One of three jaws of a pneumatic gripper; it slides 6.6 mm outward and carries the user's finger. 1,500 a year.

Heights are from the guide's floor, radii from the gripper's axis, jaw closed.

- Guide: a T-slot in hard-anodised aluminium, 24.4 wide and 4 high below, 14 wide above. The body's top is at 14.9 and its rim at radius 40.
- A cover lies over the slot at 12.4, out to radius 12.4.
- Drive: a T-shaped hook, head 10 wide and 2.8 thick, neck 5, leaning inward at 38° to the axis. The plane just outside its head passes radius 22.5 at height −2.4. It rises 8.4 mm to open.
- Finger: two 3 mm dowels at radius 16.5 and 35.5, an M5 screw between.
- Loads: 406 N at the tip of an 80 mm finger; 604 N of axial pull from the hook.
- Greased, long wear.

A tall finger tips the jaw, so it needs all the guided length it can get. The jaw runs from radius 7.5 to 39.6. The hook's way in is only 15 mm wide, and the 24 mm flange carries on beside it to the nose. About 24 mm stays guided when open.

The neck, 13.92 mm wide, guides sideways with 0.08 mm of play, and the flange has the same play in height. A round groove at the neck's foot gives the grinding wheel its run-out. The jaw is 15.7 mm high, so the finger sits 0.8 mm above the body, and the nose is lowered to 12.1 mm to pass under the cover.

The sloping T-slot has lips 2.4 mm thick. The pull puts 604/sin 38° = 980 N on them, about 90 MPa in bending, and up to about 150 MPa near the closed end, where only 3.6 mm of the hook's 6 mm height is in the jaw. Toward the open end the hook rises into the neck, where the slot's side walls are only 1.76 mm thick. Each carries 490 N at 2.2 mm from its middle, over 7.6 mm of slope: about 280 MPa in bending and 315 MPa with the tension. That is the jaw's weakest section, at about half the core's yield of some 600 MPa.

It is milled from 16MnCr5, with the slot cut on an angle plate, then case-hardened, ground and nickel-plated for wear.

The dowel holes are 3 K7, reamed after hardening, and they and the M5 thread are masked from carburising and plating. An m6 pin is 0.002 to 0.018 mm larger than its hole, which puts about 210,000 × 0.010/(2 × 3) = 350 MPa on the hole's edge. The tightest pair reaches 630 MPa, where the tough core yields a little instead of cracking. Holes of 2.98 mm, which suit aluminium, would be 0.022 to 0.028 mm smaller than the pin and put about 875 MPa there, and a hardened edge may crack.

The part in FreeCAD (millimetres):

```python
"""Jaw A."""

import math

import FreeCAD as App
import Part
from FreeCAD import Vector

PITCH = {5: 0.8}  # ISO 261 coarse
CORE = {5: 4.2}  # tap drills
DRILL_POINT = 140
REAM_STOCK, REAM_RUNOUT = 0.2, 0.6
BREAK = 0.3  # broken edges
EDGE = 0.4  # chamfer round the jaws' sliding faces
GUIDE_PLAY = 0.08
FINGER_PIN = (3, 12)  # ISO 8734

SLOPE = 38  # of the hooks to the axis
HOOK_PLAY, HOOK_SIDE, LIP_ROOM = 0.1, 0.2, 0.5  # at each sloping face, at each flank, behind the jaw's lips


class SmallHook:
    reach = 22.5  # where the floor of the jaw's slot meets the wedge's underside
    arm, neck, slot = 10, 5, 3


class Tee:
    neck, flange, flange_h = 14, 24, 4
    run_out = 1  # a round groove for the grinding wheel at the foot of the neck
    height, proud = 15.7, 0.8  # of the jaw; above the body
    flat, bevel = 10, 20  # the jaw's end: flat width, angle of the bevels beside it
    pin_pitch, pin_out = 19, 6.5
    pin_hole = ("ream", FINGER_PIN[0], FINGER_PIN[1] - pin_out)  # K7, reamed after hardening; masked, like the thread, from carburising and plating
    screw_hole = ("tap", 5, 6.5)


class A:
    dia, height = 80, 63
    jaw_in, jaw_out, pin_x = 13, 39.6, 16.5
    hook = SmallHook
    sole = height + Tee.proud - Tee.height
    wedge_z, nose, nose_top = 45.7, 7.5, 60.2
    channel = 15  # the wedge's way into the jaw; beside it the flanges run on to the nose


def pilot_drill(kind, d, depth):
    """Diameter and full-diameter depth of the drill that goes first."""
    if kind == "tap":
        return CORE[d], depth + 3 * PITCH[d]
    return d - REAM_STOCK, depth + REAM_RUNOUT


def point_of(d, angle=DRILL_POINT):
    return d / 2 / math.tan(math.radians(angle / 2))


def cutter(kind, d, depth):
    """The room that a hole takes, from just above z = 0 downward."""
    r, (drill_d, drill_depth) = d / 2, pilot_drill(kind, d, depth)
    points = [
        (0, BREAK), (r + BREAK, BREAK), (r + BREAK, 0), (r, -BREAK), (r, -depth),
        (drill_d / 2, -depth), (drill_d / 2, -drill_depth), (0, -drill_depth - point_of(drill_d)),
    ]
    section = Part.makePolygon([Vector(x, 0, z) for x, z in points + points[:1]])
    return Part.Face(section).revolve(Vector(0, 0, 0), Vector(0, 0, 1), 360)


def holes(hole, points, z):
    """A pattern of upright holes that start at height z."""
    tool = cutter(*hole)
    return [tool.translated(Vector(x, y, z)) for x, y in points]


def sloped(x, z, near, far, width):
    """A slab that lies near to far behind the sloping plane through (x, z), and is width across."""
    slab = Part.makeBox(80, width, far - near, Vector(-40, -width / 2, -far))
    slab.Placement = App.Placement(Vector(x, 0, z), App.Rotation(Vector(0, 1, 0), 90 - SLOPE))
    return slab


def lip_depth(hook):
    """From the floor of the jaw's slot to the jaw's sloping face."""
    return 2 * hook.slot - HOOK_PLAY - LIP_ROOM


def hook_slot(g):
    """The sloping face and T-slot at a jaw's inner end."""
    hook, z = g.hook, g.wedge_z - g.sole
    return [sloped(hook.reach, z, lip_depth(hook), hook.reach, g.channel),
            sloped(hook.reach, z, 0, lip_depth(hook) + 1, hook.neck + 2 * HOOK_SIDE),
            sloped(hook.reach, z, 0, hook.slot, hook.arm + 2 * HOOK_SIDE)]


def tee_plan(g):
    """Plan of a T-jaw's flange, with the bevelled outer end and a lead-in at the inner one."""
    half, flat = Tee.flange / 2, Tee.flat / 2
    back = g.jaw_out - (half - flat) * math.tan(math.radians(Tee.bevel))
    return [(g.nose, -half + 1), (g.nose + 1, -half), (back, -half), (g.jaw_out, -flat), (g.jaw_out, flat), (back, half), (g.nose + 1, half), (g.nose, half - 1)]


def tee_pattern(g):
    return [(Tee.pin_hole, [(g.pin_x, 0), (g.pin_x + Tee.pin_pitch, 0)]), (Tee.screw_hole, [(g.pin_x + Tee.pin_pitch / 2, 0)])]


def run_out_groove(g):
    """The groove at the foot of the neck, on the +y side, open at 45 degrees."""
    y, z = (Tee.neck - GUIDE_PLAY) / 2, Tee.flange_h - GUIDE_PLAY
    r, c = Tee.run_out / 2, math.sqrt(0.5)

    def at(along, across):
        return Vector(0, y + (along - across) * c, z + (along + across) * c)

    length = 2 * Tee.run_out
    a, b, far_b, far_a = at(0, r), at(0, -r), at(length, -r), at(length, r)
    wire = Part.Wire([
        Part.Arc(a, at(-r, 0), b).toShape(),
        Part.LineSegment(b, far_b).toShape(),
        Part.LineSegment(far_b, far_a).toShape(),
        Part.LineSegment(far_a, a).toShape(),
    ])
    return Part.Face(wire).extrude(Vector(g.dia, 0, 0))


def tee_jaw(g):
    plan = [Vector(x, y, 0) for x, y in tee_plan(g)]
    jaw = Part.Face(Part.makePolygon(plan + plan[:1])).extrude(Vector(0, 0, Tee.height))
    jaw = jaw.makeChamfer(EDGE, [e for e in jaw.Edges if abs(e.CenterOfMass.z) < 0.001])

    neck = (Tee.neck - GUIDE_PLAY) / 2
    for y in (neck, -neck - Tee.flange):
        jaw = jaw.cut(Part.makeBox(g.dia * 2, Tee.flange, Tee.height, Vector(-g.dia, y, Tee.flange_h - GUIDE_PLAY)))

    groove = run_out_groove(g)
    jaw = jaw.cut(groove)
    jaw = jaw.cut(groove.mirror(Vector(0, 0, 0), Vector(0, 1, 0)))

    # the nose runs under the cover
    jaw = jaw.cut(Part.makeBox(g.dia, Tee.flange, Tee.height, Vector(g.jaw_in - g.dia, -Tee.flange / 2, g.nose_top - g.sole)))

    for hole, points in tee_pattern(g):
        for tool in holes(hole, points, Tee.height):
            jaw = jaw.cut(tool)
    return jaw.removeSplitter()


jaw = tee_jaw(A)
for tool in hook_slot(A):
    jaw = jaw.cut(tool)

result = jaw.removeSplitter()
Part.show(result)
```
